Between the potted coil blade of a linear motor and the carriage it drives, we need a carrier that passes on 40 N of thrust along the travel and about 14 W of heat. Taking the carriage's underside and the stage's centre line as datums, the blade is 122 mm long and 7.9 thick, lies 12 mm down and ends 27.5 mm out, the fixed magnet track ends 19 mm out, the base is 24 mm down, and the carriage's M3 screws come down 23 mm out at x = -40, -15, 10 and 35. A circuit board stands upright with its back 30.5 mm out, held by M2 screws at x = ±22, 5 mm down, with plug pins standing up to 2 mm out of its back over 17 × 5 mm between them; pairs of coil and sensor wires, 2.2 mm apart, reach it from the blade at x = ±10, ±20, ±30 and ±50, and 250 carriers are needed a year.

Heat has to reach the carriage, so the carrier is aluminium, milled from bar and anodised. It is as long as the blade, 122 mm, and 10.5 × 19 mm in section, and it starts 1 mm clear of the track.

The blade is bonded into a groove 8.0 mm high and 7.5 deep, which leaves 0.05 mm for glue on each face. The two faces give 2 × 7.5 × 122 = 1830 mm², so 40 N shears the glue at only 0.02 MPa, and the wide thin joint also carries the heat.

Above the groove stand 8 mm of metal for the carriage screws. Their M3 threads are 5.7 mm deep with flat-bottomed holes, leaving 1.5 mm over the groove. The web behind the groove is 3 mm thick, with eight 4.7 mm holes that keep the wires clear of the metal. A pocket 2.2 mm deep, centred between the M2 screws, does the same for the plug's pins. It is 21 × 5.5 mm with 2 mm corner radii, which leaves at least 0.25 mm beside the pins. In a pocket only 18 mm long, the corners of the pins' 17 × 5 mm field would reach 0.3 mm into the metal, where a live pin could short to the carrier.

The part in FreeCAD (millimetres):

```python
"""Coil bar. x = 0 is the blade's middle, y = 0 the stage's centre line and z = 0 the underside of the stage's base, so the carriage's underside lies at z = 37.5."""

import FreeCAD as App
import Part
from FreeCAD import Vector

PITCH = {2: 0.4, 3: 0.5, 4: 0.7, 6: 1}
THREAD_DEPTH = 6.5  # blind threads
RUN_OUT = 1.6  # pitches of flat-bottomed hole under a thread that ends near a face
BLOCK_H = 24
FLOOR_Z = 12.5
SEAT_Z = 13.5
POLE = 15
TRACK_H = 26
TRACK_FRONT = 19
SLOT_Z = FLOOR_Z + TRACK_H / 2
COILS = [POLE * 4 / 3 * (k - 2.5) for k in range(6)]
CAST_L = 122
CAST_T = 7.5
CAST_Y1 = 27.5
SKIN_T = 0.2
THERMISTORS = [-20, 20]
BAR_L, BAR_Y0, BAR_Y1, BAR_Z0, BAR_GROOVE, LEAD_HOLE = CAST_L, TRACK_FRONT + 1, 30.5, 18.5, CAST_T + 2 * SKIN_T + 0.1, 4.7
BAR_THREAD = 5.7
STAR_SCREWS = [-22, 22]
PLUG_Z = 32.5
PIN_RELIEF = (21, 5.5, 2.2)  # behind the motor plug's pins, and long enough for its round corners to clear them
CARRIAGE_Z = SEAT_Z + BLOCK_H
BAR_SCREWS = [(25 * k - 40, 23) for k in range(4)]
DOWN = Vector(0, 0, -1)
FROM_BACK = Vector(0, -1, 0)


def block(x0, x1, y0, y1, z0, z1):
    return Part.makeBox(x1 - x0, y1 - y0, z1 - z0, Vector(x0, y0, z0))


def at(points, z):
    return [Vector(x, y, z) for x, y in points]


def drilled(shape, places, direction, d, depth):
    for place in places:
        shape = shape.cut(Part.makeCylinder(d / 2, depth, place, direction))
    return shape


def tapped(shape, places, direction, m, depth=THREAD_DEPTH):
    shape = drilled(shape, places, direction, m, depth)
    return drilled(shape, places, direction, m - PITCH[m], depth + 3 * PITCH[m])


def bottom_tapped(shape, places, direction, m, depth):
    shape = drilled(shape, places, direction, m, depth)
    return drilled(shape, places, direction, m - PITCH[m], depth + RUN_OUT * PITCH[m])


def pin_relief():
    w, h, depth = PIN_RELIEF
    relief = block(-w / 2, w / 2, BAR_Y1 - depth, BAR_Y1, PLUG_Z - h / 2, PLUG_Z + h / 2)
    corners = [e for e in relief.Edges if abs(e.BoundBox.Center.y - (BAR_Y1 - depth / 2)) < 0.01
               and abs(e.Vertexes[0].Y - e.Vertexes[1].Y) > 0.01]
    return relief.makeFillet(2, corners)


x = BAR_L / 2
bar = block(-x, x, BAR_Y0, BAR_Y1, BAR_Z0, CARRIAGE_Z)
bar = bar.cut(block(-x, x, BAR_Y0, CAST_Y1, SLOT_Z - BAR_GROOVE / 2, SLOT_Z + BAR_GROOVE / 2))
bar = bar.cut(pin_relief())
bar = drilled(bar, at([(h, BAR_Y1) for h in COILS + THERMISTORS], SLOT_Z), FROM_BACK, LEAD_HOLE, BAR_Y1 - CAST_Y1)
bar = tapped(bar, at([(h, BAR_Y1) for h in STAR_SCREWS], PLUG_Z), FROM_BACK, 2)
bar = bottom_tapped(bar, at(BAR_SCREWS, CARRIAGE_Z), DOWN, 3, BAR_THREAD)

result = bar.removeSplitter()
Part.show(result)
```
